One finger pushes this lever to turn the locking ring of a scope sheath; its inner end also guides the ring. Radii are from the ring's axis.

- The ring has a 4.2 mm spot face at radius 9.1 mm and an M2.5 × 0.35 thread from there to its bore at 5.75 mm. A steam-proof threadlocker keeps the lever tight in it.
- Inside, a journal of radius 5.7 mm has a sloping slot 2.1 mm wide with its floor at 4.2 mm. A channel 2.6 mm wide, with its floor at 4.4 mm, lets the inner end out when the ring is removed.
- Clamping takes about 220 N·mm, and the finger should need no more than 20 N.
- A 30 N knock on the outer end must not bend it.
- Wet gloves, steam at 134 °C, 1,500 a year.

Lever, thread and guide pin lie on one axis, so this is a single turned piece. The grip is 4 mm thick and 8.7 mm long with a rounded end. A finger at radius 15 mm then needs about 15 N to clamp.

The weakest place is the thread relief, 2.05 mm across. If it took the whole knock, 30 N × 9.6 mm, measured to the relief's inner end, would give about 340 MPa. That would bend annealed stainless, so I use 17-4PH and age it. The grip's shoulder also bears on the spot face.

The inner end is a plain 2 mm dog, which leaves 0.1 mm of play in the slot. It ends at radius 4.65 mm: 1.05 mm deep in the journal, yet 0.25 mm clear of the exit channel's floor. A small chamfer leads it in.

The part in FreeCAD (millimetres):

```python
"""Ring lever, along z: z = 0 is the ring's spot face, 9.1 mm from the ring's axis, and z points outwards."""

import FreeCAD as App
import Part
from FreeCAD import Vector
import math

EDGE = 0.2  # broken edges
JOURNAL_D = 11.4
RING_BORE = JOURNAL_D + 0.1
SPOT_X = 9.1
RING_LEVER_D, RING_LEVER_L = 4, 8.7
RING_LEVER_ROUND = 1.8
STUD = 2.5
STUD_ROOT = 2.05
STUD_L = SPOT_X - RING_BORE / 2
STUD_RELIEF = 0.9
DOG_D, DOG_END = 2, 4.45
DOG_POINT = [(DOG_D / 2 - EDGE, -DOG_END), (DOG_D / 2, EDGE - DOG_END), (DOG_D / 2, -STUD_L), (STUD / 2, (STUD - DOG_D) / 2 - STUD_L)]
STUD_NECK = [(STUD / 2, -STUD_RELIEF), (STUD_ROOT / 2, -STUD_RELIEF), (STUD_ROOT / 2, 0)]

# centre of the rounded end of the grip
round_x = RING_LEVER_D / 2 - RING_LEVER_ROUND
round_z = RING_LEVER_L - RING_LEVER_ROUND
RING_LEVER_GRIP = [(RING_LEVER_D / 2, 0), (RING_LEVER_D / 2, round_z)]

corners = [(round_x, RING_LEVER_L), (0, RING_LEVER_L), (0, -DOG_END), *DOG_POINT, *STUD_NECK, *RING_LEVER_GRIP]
points = [Vector(x, 0, z) for x, z in corners]
mid = RING_LEVER_ROUND * math.sqrt(0.5)
arc = Part.Arc(points[-1], Vector(round_x + mid, 0, round_z + mid), points[0]).toShape()
outline = Part.Wire(Part.makePolygon(points).Edges + [arc])

lever = Part.Face(outline).revolve(Vector(0, 0, 0), Vector(0, 0, 1), 360)

result = lever
Part.show(result)
```
